A gripper's jaw joins two sliding shafts to the user's finger. Measured from its inner face, its middle (y) and the gripper's mounting face (z), a rod with an M10 stud sits at y -19, z 35.5, and a rack at y 17, z 12 has an M10 stud behind an 11.9 mm neck with flats 10.17 apart, by which the jaw must stop it turning; both studs reach 25 mm outward, their shoulders press on hardened washers 16 and 18 across and 1.2 thick with 5 and 10 kN, and their nuts need a 16 mm socket. The other jaw's shafts, 12 mm at y 19, z 35.5 and 14 mm at y -17, z 12, pass freely in and out, the finger needs two M8 threads 40 apart on a flat inner face below z 90 and pulls with up to 528 N at z 92, the robot's plate lies at z 0, the body's top is at z 52, and 4,000 jaws are made a year.

One stepped profile gives the whole side view, so the jaw is sawn from a 6063-T6 extrusion, milled and anodised. It is 21 thick at the shafts and 14 at the tip. The step is on the outside, which leaves the finger's face flat. Bending at the step is only 528 × 40 / (64 × 14² / 6) = 10 MPa.

Nut pockets 23 wide and 10.7 deep take the socket and leave a 10.3 floor. The rack's pocket is open at the foot, since a full circle would break through there.

The rack's hole is 10.2 across its flats, so the rack can hardly turn. The rod's hole is round, 10.5, and absorbs spacing errors. The washers lie in seats 1.2 deep; under the rack's washer the aluminium sees about 80 MPa. The two free holes, 13 and 15, have 1 mm of play.

The part in CadQuery (millimetres):

```python
"""Jaw."""

import cadquery as cq

ROD_D, ROD_Y = 12, 19
RACK_D, RACK_Y = 14, 17
ROD_Z, RACK_Z = 35.5, 12
LEAD = 0.3  # lead-in on holes, seats and pockets
JAW_W, JAW_T, JAW_FOOT, JAW_STEP, JAW_TOP, TIP_T = 64, 21, 1, 52, 81, 14
JAW_CORNER, JAW_ROOT, JAW_BREAK = 0.6, 1, 0.5
FINGER_M, FINGER_PITCH, FINGER_FROM_TIP = 8, 40, 14  # M8 x 1.25 for the user's fingers
STUD_HOLE, FREE_PLAY = 10.5, 1
NUT_POCKET_D, NUT_POCKET_DEPTH = 23, 10.7  # takes a 16 mm socket
ROD_WASHER_D, RACK_WASHER_D, WASHER_T, WASHER_PLAY = 16, 18, 1.2, 0.2  # DIN 988 S, hardened
KEY_HOLE_L, KEY_HOLE_R = 12.4, 3  # takes the rack's flats
KEY_AF = 10.2
SIDES = (1, -1)


def turned(*corners):
    """A solid of revolution about x, from the corners (diameter, x) of its half section."""
    return (
        cq.Workplane("XY")
        .polyline([(x, d / 2) for d, x in corners])
        .close()
        .revolve(360, (0, 0, 0), (1, 0, 0))
    )


def jaw_blank():
    """The jaw's stepped extrusion; the flat inner face is x = 0."""
    return (
        cq.Workplane("XZ")
        .polyline([(0, JAW_FOOT), (JAW_T, JAW_FOOT), (JAW_T, JAW_STEP), (TIP_T, JAW_STEP), (TIP_T, JAW_TOP), (0, JAW_TOP)])
        .close()
        .extrude(JAW_W / 2, both=True)
        .edges("|Y and (<X or >X or >Z)")
        .fillet(JAW_CORNER)
        .edges(cq.selectors.NearestToPointSelector((TIP_T, 0, JAW_STEP)))
        .fillet(JAW_ROOT)
        .faces("|Y")
        .edges()
        .chamfer(JAW_BREAK)
    )


JAW_STUDS = [(-ROD_Y, ROD_Z), (RACK_Y, RACK_Z)]
WASHER_SEATS = [ROD_WASHER_D + WASHER_PLAY, RACK_WASHER_D + WASHER_PLAY]
JAW_FREE_ENDS = [(ROD_Y, ROD_Z, ROD_D + FREE_PLAY), (-RACK_Y, RACK_Z, RACK_D + FREE_PLAY)]
JAW_FINGERS = [(s * FINGER_PITCH / 2, JAW_TOP - FINGER_FROM_TIP) for s in SIDES]


def through(d, length):
    return turned((0, 0), (d + 2 * LEAD, 0), (d, LEAD), (d, length - LEAD), (d + 2 * LEAD, length), (0, length))


floor = JAW_T - NUT_POCKET_DEPTH
pocket = [(NUT_POCKET_D + 2 * LEAD, JAW_T), (NUT_POCKET_D, JAW_T - LEAD), (NUT_POCKET_D, floor)]

jaw = jaw_blank()

# Nut pockets; the rack's is open to the foot
jaw = jaw.cut(
    cq.Workplane("XY", origin=(0, RACK_Y, 0))
    .polyline([(x, d / 2) for d, x in pocket] + [(x, -d / 2) for d, x in reversed(pocket)])
    .close()
    .extrude(RACK_Z)
)
for (y, z), seat in zip(JAW_STUDS, WASHER_SEATS):
    nut = turned((0, JAW_T), *pocket, (0, floor))
    washer = turned((0, 0), (seat + 2 * LEAD, 0), (seat, LEAD), (seat, WASHER_T), (0, WASHER_T))
    jaw = jaw.cut(nut.translate((0, y, z))).cut(washer.translate((0, y, z)))

# A round hole with play for the piston rod, and a close one for the rack's flats
stud_hole = cq.Workplane("YZ").pushPoints(JAW_STUDS[:1]).circle(STUD_HOLE / 2).extrude(floor)
key_hole = (
    cq.Workplane("YZ")
    .pushPoints(JAW_STUDS[1:])
    .rect(KEY_HOLE_L, KEY_AF)
    .extrude(floor)
    .edges("|X")
    .fillet(KEY_HOLE_R)
)
jaw = (
    jaw.cut(stud_hole)
    .cut(key_hole)
    .edges()
    # The holes' rims on the seat floors, without the seats' own outlines
    .filter(lambda e: abs(e.Center().x - WASHER_T) < 1e-3 and e.BoundingBox().ylen < ROD_WASHER_D - 1)
    .chamfer(LEAD)
)

for y, z, d in JAW_FREE_ENDS:
    jaw = jaw.cut(through(d, JAW_T).translate((0, y, z)))
for y, z in JAW_FINGERS:
    jaw = jaw.cut(through(FINGER_M, TIP_T).translate((0, y, z)))

result = jaw
```
